- Job: carries the motors and circuit board of a 14 g toy quadcopter.
- Datum: craft centre, z = 0 at the board's underside, nose toward −y.
- Motors: upright cans 6 mm across, 12 long, at x, y = ±18.5, lower ends at z = −3.45. Each pulls up with 0.07 N and twists with 0.4 N mm at peak. Two 0.5 mm leads leave below and must reach the board's top.
- Board: 0.8 thick, 16 × 22, nose 7 wide to y = −16.5, tail 9.2 wide to 17.8; diagonal arms 3.5 wide end 18.6 from centre, with 1.2 × 3.5 screws at 13.5. Parts hang 1.4 below; a switch lever at (0, −8.6) reaches z = −3.4 and slides 1.5.
- Canopy: hooks under the diagonals at 15.7 (front) and 17.5 (rear), catching at z = −0.85, 2.65 from each diagonal on its nose or tail side.
- Propeller blades sweep above z = 12.
- Rotor guard, fitted when the craft's wheels are off: a post 0.7 wide on the outer side of each motor holder takes it, top at z = 3.4.
- Falls of 1 m, indoors. 100,000 a year.

Motors should go in without screws or glue, so the frame needs a springy, tough plastic: PA6, injection moulded in one piece.

Each can stands in a 5.91 mm bore that grips it over 2.9 mm. The peak torque needs only 0.4 / 3 = 0.13 N of friction there. Two tall fingers end in heads that overlap the can's rim by just under 0.5 mm and take the thrust. They close 0.2 mm above the can, which leaves room for a long one. A funnel between the heads spreads them as the motor is pushed in.

The hooks' undersides are formed from below, through the seat, so the mould needs no slides.

Walls are 0.7 mm. The board lies in a tray with a deeper belly for the parts under it, and screws cut into 0.95 mm pilot holes. Arms are 5.2 mm wide, so the canopy's hooks pass with 0.05 mm to spare. Each arm ends in two rails, and the leads rise between them.

CAD program (CadQuery, mm):

```python
"""Frame. Heights are measured from the craft's wheel axle, 13.6 above the brief's z = 0 at the board's underside."""

import math
import cadquery as cq

MOTOR_PITCH = 37
ARM_REACH = MOTOR_PITCH / math.sqrt(2)
DRAFT = 1
BORE_DRAFT = 0.55
SHUT_DRAFT = 3  # where the halves of a mould close on each other
MOTOR_D = 6
MOTOR_L = 12
MOTOR_TOP = -5.05
MOTOR_BOTTOM = MOTOR_TOP - MOTOR_L
FRAME_WALL = 0.7
FRAME_TOP = -12.3
BOARD_T = 0.8
BOARD_TOP = -12.8
BOARD_SEAT = BOARD_TOP - BOARD_T
FRAME_BOTTOM = BOARD_SEAT - FRAME_WALL
BELLY_BOTTOM = -16.2
BELLY_W, BELLY_L = 15.2, 22.7
BELLY_VENTS = (1.4, 5, 3.4, 4)  # width, length, pitch, count
BELLY_VENT_Y = 5
BOARD_PLAY, BOARD_LEAD = 0.15, 0.25
BOARD_W, BOARD_L, BOARD_R = 16, 22, 0.8
BOARD_ARM_W, BOARD_ARM_END = 3.5, 18.6
BOARD_NOSE_W, BOARD_NOSE_END = 7, -16.5
BOARD_TAIL_W = 9.2
RIM = BOARD_PLAY + FRAME_WALL
ARM_HALF = BOARD_ARM_W / 2 + RIM
RAIL_END_HALF, RAIL_END, RAIL_T = 1.9, 22.6, 1.1
BEAD_OUT, BEAD_BOTTOM, BEAD_FROM = 0.2, -13.1, 10.3  # along each arm's flank
LUG_D, LUG_REACH = 1.2, 19
SCREW_REACH = 13.5
SCREW_PILOT = 0.95
BOSS_D, BOSS_BOTTOM = 2.8, -16.6
HOLDER_BORE, HOLDER_GRIP = MOTOR_D - 0.09, 2.9  # a slit land without draft grips the can of a 6 mm motor
COLLAR_D, COLLAR_BOTTOM, COLLAR_STEP = 9, -13.8, 0.12
SLEEVE_D = 7.4
FOOT_BOTTOM = -20.7
FOOT_SIDE = [(3.9, -16.9), (2.5, -17.8), (1.6, -18), (1.15, -18.7), (1.05, FOOT_BOTTOM)]  # half width, height
ARCH_W, ARCH_TOP = 3.4, -15.6
TOE_TOP, TOE_GAP, TOE_W = -19.8, 4.4, 2.8
COLLAR_GAP_W, COLLAR_GAP_D = 3.4, 7.65
TONGUE_TOP, SLIT_W, SLIT_BOTTOM = -14.4, 0.6, -15.25
FINGER_TOP = -4.1
FINGER_CATCH = MOTOR_TOP + 0.2  # the heads close over the longest can
FINGER_SECTIONS = [(FRAME_TOP, 2.3, 2.75, 3.95), (FINGER_TOP - 0.3, 1.25, 3.35, 3.8)]  # height, half width, x at the edge, x at the spine
FINGER_HEAD_D, FINGER_HEAD_X = 1.25, 3.15
RIB_ANGLE, RIB_W, RIB_REACH, RIB_TOP = 46, 1.3, 3.7, -9.9
BLOCK_ANGLE, BLOCK_W, BLOCK_EDGE, BLOCK_TOP = 33, 1.4, -11.8, -10.8
POST_W, POST_TOP = 0.7, -10.2
SWITCH_AT = (0, -8.6)
SLIDER_L = 1.3
SLIDER_W = 0.8
SLIDER_TRAVEL = 1.5


def level(z):
    return cq.Workplane("XY", origin=(0, 0, z))


def on_arm(along, across):
    """A point on the rear right arm; across is positive toward the craft's flank."""
    return (along + across) / math.sqrt(2), (along - across) / math.sqrt(2)


def both_sides(half):
    """A whole outline from its right half."""
    return [*half, *((-x, y) for x, y in reversed(half) if x)]


def rounded(points, radius):
    return cq.Sketch().polygon([*points, points[0]]).vertices().fillet(radius)


def prism(points, start, end, draft=DRAFT):
    """An upright prism that narrows from start to end."""
    return level(start).polyline(points).close().extrude(end - start, taper=draft)


def bar(plane, points, half):
    """A level bar that reaches half its length to either side of the plane."""
    return cq.Workplane(plane).workplane(offset=-half).polyline(points).close().extrude(2 * half)


def turned(points):
    """A round body from its radii and heights."""
    return cq.Workplane("XZ").polyline(points).close().revolve(360, (0, 0, 0), (0, 1, 0))


def cone(bottom, top, start, end):
    return cq.Workplane(obj=cq.Solid.makeCone(bottom, top, end - start, cq.Vector(0, 0, start)))


def about_z(body, angle):
    return body.rotate((0, 0, 0), (0, 0, 1), angle)


def oblong(x0, x1, y0, y1):
    return [(x0, y0), (x1, y0), (x1, y1), (x0, y1)]


def cross_outline(grow, nose=True):
    """The board's X, grown all round."""
    side, end, half, tip = BOARD_W / 2 + grow, BOARD_L / 2 + grow, BOARD_ARM_W / 2 + grow, BOARD_ARM_END + grow
    rear = [(side, side - half * math.sqrt(2)), on_arm(tip, half), on_arm(tip, -half), (end - half * math.sqrt(2), end)]
    points = [(x, -y) for x, y in reversed(rear)] + rear
    if nose:
        points = [(BOARD_NOSE_W / 2 + grow, BOARD_NOSE_END - grow), (BOARD_NOSE_W / 2 + grow, -end), *points]
    return both_sides(points)


def belly_outline(wall):
    side, end, nose = BELLY_W / 2 - wall, BELLY_L / 2 - wall, BOARD_NOSE_W / 2 + RIM - wall
    return both_sides([(nose, BOARD_NOSE_END - RIM + wall), (nose, -end), (side, -end), (side, end)])


def rail_outline(wall, start):
    root = BOARD_ARM_END

    def half(along):
        return ARM_HALF - 0.1 + (RAIL_END_HALF - ARM_HALF + 0.1) * (along - root) / (RAIL_END - root) - wall

    return [on_arm(along, side * half(along)) for along, side in ((start, 1), (RAIL_END, 1), (RAIL_END, -1), (start, -1))]


def collar_gaps():
    """The gaps between collar and can, and the slits beside the feet below them."""
    tongue = COLLAR_GAP_W / 2 - SLIT_W
    waist = COLLAR_GAP_D / 2 - (FRAME_TOP - COLLAR_BOTTOM) * math.tan(math.radians(BORE_DRAFT))
    foot = waist - (COLLAR_BOTTOM - SLIT_BOTTOM) * math.tan(math.radians(SHUT_DRAFT))
    return (
        turned([(0, FRAME_TOP), (COLLAR_GAP_D / 2, FRAME_TOP), (waist, COLLAR_BOTTOM), (foot, SLIT_BOTTOM), (0, SLIT_BOTTOM)])
        .intersect(prism(oblong(-COLLAR_GAP_W / 2, COLLAR_GAP_W / 2, -COLLAR_D / 2, COLLAR_D / 2), FRAME_TOP, SLIT_BOTTOM, BORE_DRAFT))
        .cut(prism(oblong(-tongue, tongue, -COLLAR_D / 2, COLLAR_D / 2), SLIT_BOTTOM, TONGUE_TOP))
    )


def toe_room():
    depth = TOE_TOP - MOTOR_BOTTOM
    return (
        level(MOTOR_BOTTOM).circle(HOLDER_BORE / 2).extrude(depth, taper=SHUT_DRAFT)
        .intersect(level(MOTOR_BOTTOM).rect(TOE_W, COLLAR_D).extrude(depth, taper=SHUT_DRAFT))
    )


def finger_band():
    """The band through both fingers in which the seat is moulded from below, up to their heads."""
    top = FINGER_SECTIONS[-1][1] - 0.1
    bottom = top + (FINGER_CATCH - FOOT_BOTTOM) * math.tan(math.radians(SHUT_DRAFT))
    return bar("YZ", both_sides([(top, FINGER_CATCH), (bottom, FOOT_BOTTOM)]), MOTOR_D)


def seat_from_above():
    grip, top, bore = MOTOR_BOTTOM + HOLDER_GRIP, FINGER_TOP + 1, HOLDER_BORE / 2
    mouth = bore + (top - grip) * math.tan(math.radians(BORE_DRAFT))
    return turned([(0, MOTOR_BOTTOM), (bore, MOTOR_BOTTOM), (bore, grip), (mouth, top), (0, top)]).cut(finger_band())


def seat_from_below():
    """It narrows upward, so that the fingers' tips steady the can."""
    rise = FINGER_CATCH - FOOT_BOTTOM
    bottom = HOLDER_BORE / 2 + rise * math.tan(math.radians(BORE_DRAFT))
    return cone(bottom, HOLDER_BORE / 2, FOOT_BOTTOM, FINGER_CATCH).intersect(finger_band())


def collar_block():
    """It slopes from the collar's rim up to the finger."""
    inner, outer = HOLDER_BORE / 2 + 0.15, COLLAR_D / 2 - 0.1
    slope = [(outer, BLOCK_EDGE), (outer, BLOCK_TOP), (RIB_REACH - 0.1, BLOCK_TOP)]
    return prism(oblong(inner, outer, -BLOCK_W / 2, BLOCK_W / 2), FRAME_TOP, BLOCK_TOP).cut(bar("XZ", slope, BLOCK_W))


def motor_holder():
    # sleeve, cut away to two feet
    arch = both_sides([(ARCH_W / 2 - 0.1, ARCH_TOP), (ARCH_W / 2 + 0.2, FOOT_BOTTOM - 1)])
    holder = (
        level(COLLAR_BOTTOM).circle(SLEEVE_D / 2).extrude(FOOT_BOTTOM - COLLAR_BOTTOM, taper=BORE_DRAFT)
        .intersect(bar("XZ", both_sides([(FOOT_SIDE[0][0], FRAME_TOP), *FOOT_SIDE]), COLLAR_D))
        .cut(cq.Workplane("YZ", origin=(-COLLAR_D, 0, 0)).placeSketch(rounded(arch, 0.9)).extrude(2 * COLLAR_D))
        .union(level(FRAME_TOP).circle(COLLAR_D / 2).extrude(BEAD_BOTTOM - FRAME_TOP, taper=DRAFT))
        .union(level(BEAD_BOTTOM).circle(COLLAR_D / 2 - COLLAR_STEP).extrude(COLLAR_BOTTOM - BEAD_BOTTOM, taper=DRAFT))
    )
    # two tapered fingers
    sections = [
        level(z).moveTo(edge, -half).threePointArc((spine, 0), (edge, half)).lineTo(1.5, half).lineTo(1.5, -half).close().val()
        for z, half, edge, spine in FINGER_SECTIONS
    ]
    finger = cq.Workplane(obj=cq.Solid.makeLoft(sections, True))
    holder = holder.union(finger).union(finger.mirror("YZ"))
    # ribs beside the fingers, and the post that takes the rotor guard
    rib = prism(oblong(2.5, RIB_REACH, -RIB_W / 2, RIB_W / 2), FRAME_TOP, RIB_TOP)
    for angle in (RIB_ANGLE, -RIB_ANGLE, 180 + RIB_ANGLE, 180 - RIB_ANGLE):
        holder = holder.union(about_z(rib, angle))
    block = collar_block()
    for angle in (BLOCK_ANGLE, -BLOCK_ANGLE):
        holder = holder.union(about_z(block, angle))
    holder = holder.union(prism(oblong(3.5, COLLAR_D / 2 - 0.05, -POST_W / 2, POST_W / 2), FRAME_TOP, POST_TOP))
    # the can's seat; what is left of the sleeve below it is its ledge
    holder = (
        holder.cut(seat_from_above())
        .cut(seat_from_below())
        .cut(collar_gaps())
        .cut(toe_room())
        .cut(level(TOE_TOP).rect(TOE_W + 1, TOE_GAP).extrude(-2))
    )
    # the fingers' heads hook over the can, and a funnel between them lets it spread them
    heads = (
        level(FINGER_CATCH)
        .pushPoints([(FINGER_HEAD_X, 0), (-FINGER_HEAD_X, 0)])
        .circle(FINGER_HEAD_D / 2)
        .extrude(FINGER_TOP - FINGER_CATCH)
    )
    funnel = cone(FINGER_HEAD_X - FINGER_HEAD_D / 2 - 0.1, MOTOR_D / 2 + 0.05, FINGER_CATCH, FINGER_TOP)
    return holder.union(heads).cut(funnel)


def frame_pockets():
    """All that is sunk into the frame from above."""
    tail = BOARD_TAIL_W / 2 + BOARD_R  # the gap in the rim clears the round roots of the board's tail
    seat = [(BOARD_PLAY + BOARD_LEAD, FRAME_TOP), (BOARD_PLAY, FRAME_TOP - 0.4), (BOARD_PLAY - 0.02, BOARD_SEAT)]
    sections = [rounded(cross_outline(grow), BOARD_R).moved(cq.Location(cq.Vector(0, 0, z))) for grow, z in seat]
    belly = (
        level(BOARD_SEAT)
        .placeSketch(rounded(belly_outline(FRAME_WALL + 0.05), BOARD_R))
        .extrude(BELLY_BOTTOM + FRAME_WALL - BOARD_SEAT, taper=DRAFT)
    )
    pilots = level(BOARD_SEAT).polarArray(SCREW_REACH, 45, 360, 4).circle(SCREW_PILOT / 2).extrude(BOSS_BOTTOM - BOARD_SEAT)
    return (
        cq.Workplane().placeSketch(*sections).loft(ruled=True)
        .union(belly)
        .union(prism(oblong(-tail, tail, BOARD_L / 2 - 1, BOARD_L / 2 + 2), FRAME_TOP, BOARD_SEAT, SHUT_DRAFT))
        .union(pilots)
    )


def frame_arm():
    # each arm ends in two rails, and the motor's leads come up between them
    rails = prism(rail_outline(0, BOARD_ARM_END), FRAME_TOP, COLLAR_BOTTOM).cut(
        prism(rail_outline(RAIL_T, BOARD_ARM_END + RIM), COLLAR_BOTTOM, FRAME_TOP)
    )
    # a bead runs along the arm's flank and ends in a round lug
    bead = [on_arm(*p) for p in oblong(BEAD_FROM, LUG_REACH, ARM_HALF + BEAD_OUT, ARM_HALF - 0.3)]
    lug = (
        level(FRAME_TOP)
        .pushPoints([on_arm(LUG_REACH, ARM_HALF - 0.1)])
        .circle(LUG_D / 2)
        .extrude(COLLAR_BOTTOM + 0.2 - FRAME_TOP, taper=2 * DRAFT)
    )
    return rails.union(prism(bead, FRAME_TOP, BEAD_BOTTOM)).union(lug)


def make_frame():
    vent_w, vent_l, vent_pitch, vents = BELLY_VENTS
    belly = level(FRAME_TOP).placeSketch(rounded(belly_outline(0), 0.9)).extrude(BELLY_BOTTOM - FRAME_TOP, taper=DRAFT)
    bosses = (
        level(FRAME_BOTTOM)
        .polarArray(SCREW_REACH, 45, 360, 4)
        .circle(BOSS_D / 2)
        .extrude(BOSS_BOTTOM - FRAME_BOTTOM, taper=2 * DRAFT)
    )
    frame = (
        level(FRAME_TOP)
        .placeSketch(rounded(cross_outline(RIM, nose=False), 0.9))
        .extrude(FRAME_BOTTOM - FRAME_TOP, taper=DRAFT)
        .union(belly)
        .faces("<Z").edges().fillet(0.4)
        .union(bosses)
        .faces("<Z").edges().fillet(0.4)
    )
    right = frame_arm()
    left = right.mirror("YZ")
    for arm in (right, left, right.mirror("XZ"), left.mirror("XZ")):
        frame = frame.union(arm)
    holder = motor_holder().translate((ARM_REACH, 0, 0))
    for angle in (45, 135, 225, 315):
        frame = frame.union(about_z(holder, angle))
    frame = frame.cut(frame_pockets())
    slots = (
        cq.Workplane("XY", origin=(0, BELLY_VENT_Y, BELLY_BOTTOM))
        .rarray(vent_pitch, 1, vents, 1)
        .slot2D(vent_l, vent_w, 90)
        .extrude(FRAME_WALL, taper=2 * DRAFT)
    )
    switch = (
        cq.Workplane("XY", origin=(*SWITCH_AT, BELLY_BOTTOM))
        .placeSketch(cq.Sketch().rect(SLIDER_L + SLIDER_TRAVEL + 1, SLIDER_W + 1).vertices().fillet(0.4))
        .extrude(FRAME_WALL, taper=2 * DRAFT)
    )
    return frame.cut(slots).cut(switch)


result = make_frame()
```
